Between its two engines, a survey boat's 5 mm aluminium transom stands up as a tongue that carries the inner feet of the stern guards. It needs bracing from behind, near each foot.

Datum: the corner where the transom's aft face meets the underside of the 4 mm motor well floor.

- The aft face rises from the datum, leaning 11 degrees aft. A flange 50 wide and 8 thick crosses it, its underside 292 up the face.
- The floor runs level forward from the datum. A hull's vertical side plate runs beneath it, beside the brace.
- Still water lies 140 below the floor; stay above it.
- A pontoon may push one guard foot forward with 500 N, 217 above the floor.
- Salt water and spray; 24 a year.

The push bends the tongue about the floor's edge: 500 x 217 = 108 N m. The knee has to carry that round the corner, from the transom's aft face to the underside of the floor.

It is one flat piece of 10 mm 5052-H32, laser-cut and welded. It starts under the flange, 45 mm wide, and is about 80 wide where it passes the floor. There the section modulus is 10 x 80² / 6 = 10,700 mm3, so the stress is about 10 MPa.

The heel goes 80 below the floor and stays 60 above still water. Forward, the knee runs 368 mm along the floor, beside the hull's side plate, so long welds share the load. It tapers to a 25 mm toe, which avoids a hard end on the thin floor. Radii of 60 and 200 smooth the lower edge.

The model, in CadQuery:

```python
"""Transom knee. Beside a guard's inner foot: down the transom, and on under the well floor along the hull's side plate.

x runs forward and z up. The brief's datum lies at x = 52.2, z = 720; y = 0 is the middle of the knee's thickness.
"""

import math
import cadquery as cq


def sin(a):
    return math.sin(math.radians(a))


def cos(a):
    return math.cos(math.radians(a))


def tan(a):
    return math.tan(math.radians(a))


STARBOARD = (0, -1, 0)
BOTTOM_T = 5
PLATE_T = 4
TRANSOM_Z = 1015
RAKE = 11
ROOF_Z = 724
KNEE_TOE = 25
TONGUE_KNEE_T, TONGUE_KNEE_DEPTH, TONGUE_KNEE_END, TONGUE_FLANGE = 10, 80, 420, (50, 8)  # they stiffen the transom between the engines


def transom_x(z, out=0):
    return (TRANSOM_Z - z) * tan(RAKE) - out / cos(RAKE)


def on_transom(y, z, out=0):
    """On the transom: x to starboard, y up its slope, z aft."""
    origin = (transom_x(z) - out * cos(RAKE), y, z - out * sin(RAKE))
    return cq.Plane(origin, STARBOARD, (-cos(RAKE), 0, -sin(RAKE)))


TONGUE = on_transom(0, TRANSOM_Z, BOTTOM_T)

floor = ROOF_Z - PLATE_T
top = [TONGUE.toWorldCoords((0, -TONGUE_FLANGE[1], out)) for out in (TONGUE_FLANGE[0] - 5, 0)]
heel = floor - TONGUE_KNEE_DEPTH
heel_x = transom_x(heel, TONGUE_KNEE_DEPTH + 3 * BOTTOM_T)

knee = (
    cq.Workplane("XZ")
    .polyline([
        (transom_x(floor, BOTTOM_T), floor),
        *[(p.x, p.z) for p in top[::-1]],
        (heel_x, heel),
        (TONGUE_KNEE_END / 3, heel),
        (TONGUE_KNEE_END, floor - KNEE_TOE),
        (TONGUE_KNEE_END, floor),
    ])
    .close()
    .extrude(TONGUE_KNEE_T / 2, both=True)
    .edges(cq.selectors.NearestToPointSelector((heel_x, 0, heel)))
    .fillet(60)
    .edges(cq.selectors.NearestToPointSelector((TONGUE_KNEE_END / 3, 0, heel)))
    .fillet(200)
)

result = knee
```
